This double gear sits in the middle of a toy gearmotor and passes the drive from a small nylon pinion to the nylon output gear. All teeth are module 0.5 with 20 degrees pressure angle.

Heights are from the case's outer face.
- It turns on a fixed 1.5 mm steel pin, greased, at up to 770 rpm.
- Output gear: 36 teeth, profile shift -0.4, centre 11.25 mm away, face from 1.9 to 4.0 mm. Its shaft above that is 6.1 mm across.
- Driving pinion: 9 teeth, shift +0.4, centre 9.75 mm away, reaching from 2.6 to 7.2 mm.
- A boss below ends at 1.5 mm; a half collar above begins at 6.5 mm, with 2.1 mm inside radius. The cover is at 9.8 mm.
- The motor's pinion, 5.3 mm across, turns 4.75 mm from the pin above 7.2 mm.
- With the wheel held, the output teeth carry 7.6 N.

20,000 a year.

Both mates are nylon, so this gear is acetal: unlike plastics wear each other less. The centre distances ask for 9 teeth toward the output and 30 toward the driver.

The small ring runs from 1.6 to 4.8 mm and covers the output gear's whole face. The large ring is 1.6 mm wide and 15.9 mm across its tips, which leaves 0.25 mm to the output shaft. The gear has 0.1 mm of play at the boss and at the half collar.

The small teeth carry the load. 7.6 N over 2.1 mm of face and module 0.5 is 7.2 MPa before the tooth's form is counted. With it I estimate 35 MPa at the root, still to be tested. The roots are therefore fully rounded.

A 3.5 mm hub reaches up to 9.1 mm and guides the gear on its pin. It clears the motor's pinion by 0.35 mm. Its free end takes the injection gate, whose mark touches nothing. The bore is 1.7 mm.

CAD program (CadQuery, mm):

```python
"""Second gear."""

import math
import cadquery as cq

GATE_ROOM = 0.6  # over a gate, for its vestige
RUN = 0.2  # running clearance, on the diameter
GEAR_ROOM_TOP = 9.8
MODULE, PRESSURE_ANGLE, SHIFT, BACKLASH = 0.5, 20, 0.4, 0.08
PINION_TIP, WHEEL_TIP, TIP_ROOM = 0.65, 0.45, 0.15  # beyond the pitch circle: a pair of teeth stays in mesh with the centres 0.3 apart
SECOND_TEETH = 30
PINION_TEETH = 9
GEAR_PIN = 1.5
GEAR_PLAY = 0.1
SECOND_Z = (4.8, 6.4)
SECOND_LOW = 1.6
GEAR_HIGH = GEAR_ROOM_TOP - GEAR_PLAY
CLUSTER_HIGH = GEAR_HIGH - GATE_ROOM  # a cluster gear's hub and the motor's pinion carry their gates, and end free
CLUSTER_HUB_D = 3.5


def polar(r, degrees):
    return (r * math.cos(math.radians(degrees)), r * math.sin(math.radians(degrees)))


def spur(teeth, z, round_root=False):
    """Involute teeth, the first on +x; pinions are shifted out and wheels in, and the gears of the slow, loaded end have full round roots"""
    pinion = teeth <= PINION_TEETH
    pitch_r, alpha = MODULE * teeth / 2, math.radians(PRESSURE_ANGLE)
    base = pitch_r * math.cos(alpha)
    tip = pitch_r + (PINION_TIP if pinion else WHEEL_TIP)
    root = pitch_r - (WHEEL_TIP if pinion else PINION_TIP) - TIP_ROOM
    width = MODULE * (math.pi / 2 + 2 * (SHIFT if pinion else -SHIFT) * math.tan(alpha)) - BACKLASH / 2
    involute = lambda a: math.tan(a) - a
    flank = lambda r: math.degrees(width / (2 * pitch_r) + involute(alpha) - involute(math.acos(min(base / r, 1))))
    step = 360 / teeth
    gap = math.radians(step / 2 - flank(base))
    foot = root * math.cos(gap) / (1 - math.sin(gap)) if round_root else root  # where the root meets the flanks
    start = max(base, foot)
    radii = [start + (tip - start) * (k / 4) ** 1.5 for k in range(5)]
    outline = cq.Workplane("XY", origin=(0, 0, z)).moveTo(*polar(foot, -flank(foot)))
    for k in range(teeth):
        mid = k * step
        if start > foot:
            outline = outline.lineTo(*polar(start, mid - flank(start)))
        outline = (
            outline.spline([polar(r, mid - flank(r)) for r in radii[1:]], includeCurrent=True)
            .threePointArc(polar(tip, mid), polar(tip, mid + flank(tip)))
            .spline([polar(r, mid + flank(r)) for r in radii[-2::-1]], includeCurrent=True)
        )
        if start > foot:
            outline = outline.lineTo(*polar(foot, mid + flank(foot)))
        outline = outline.threePointArc(polar(root, mid + step / 2), polar(foot, mid + step - flank(foot)))
    return outline.close()


teeth = SECOND_TEETH
low = SECOND_LOW
faces = SECOND_Z
round_root = True

pinion = spur(PINION_TEETH, low, round_root).extrude(faces[0] - low)
wheel = spur(teeth, faces[0], round_root).extrude(faces[1] - faces[0])
hub = cq.Workplane("XY", origin=(0, 0, faces[1])).circle(CLUSTER_HUB_D / 2).extrude(CLUSTER_HIGH - faces[1])

result = (
    pinion.union(wheel)
    .union(hub)
    .faces(">Z")
    .workplane(origin=(0, 0, CLUSTER_HIGH))
    .hole(GEAR_PIN + RUN)
)
```
